The chemical tank of a spray drone is filled through a slanting horn, which is moulded with the tank. The horn can't be moulded with an accurate thread, so a separate neck has to give the cap its seat.

- Horn: HDPE, ends in a flat ring, 40 mm outside and 34.5 mm inside.
- Cap: M40 × 3 inside thread; its rim reaches 19.8 mm below the neck's mouth. It presses a flat gasket, 28 mm inside and 38 outside, on the mouth.
- A filling spout of 25 mm must go in.
- Pressure: 0.05 bar. The joint to the horn must never leak or turn when the cap is overtightened.
- Contents: pesticides and liquid fertiliser.
- 300 tanks a year, one neck each.

A joint that neither leaks nor turns is best a weld, and HDPE welds only to its own kind. So the neck is HDPE too, which also stands the chemicals, and it is spun on to the horn. At 300 a year I turn it from bar; a mould for a threaded neck wouldn't pay.

It is 40 mm outside, like the horn, and 25 mm long. The thread takes 21 mm of that, and the cap's rim stops 5 mm above the weld. Below the shoulder a pilot of 34.4 mm reaches 3 mm into the horn and keeps the neck centred while it spins.

The bore is 28 mm, which passes the 25 mm spout and matches the gasket. The mouth's outer edge has a 1.5 mm chamfer to start the thread, and still leaves a sealing face 4.5 mm wide.

The model, in build123d:

```python
"""Filler neck. Origin on the mouth."""

from build123d import *

LEAD_IN = 0.5
TANK_WALL = 3
HORN_D = 40
HORN_PITCH = 3
HORN_BORE = 34.5
NECK_L = 25
NECK_BORE = 28
PILOT_PLAY = 0.1
DOWN = (Align.CENTER, Align.CENTER, Align.MAX)

with BuildPart() as neck:
    Cylinder(HORN_D / 2, NECK_L, align=DOWN)
    chamfer(neck.edges().group_by(Axis.Z)[-1], HORN_PITCH / 2)
    Cylinder((HORN_BORE - PILOT_PLAY) / 2, NECK_L + TANK_WALL, align=DOWN)
    chamfer(neck.edges().group_by(Axis.Z)[0], LEAD_IN)
    Hole(NECK_BORE / 2)

result = neck.part
```
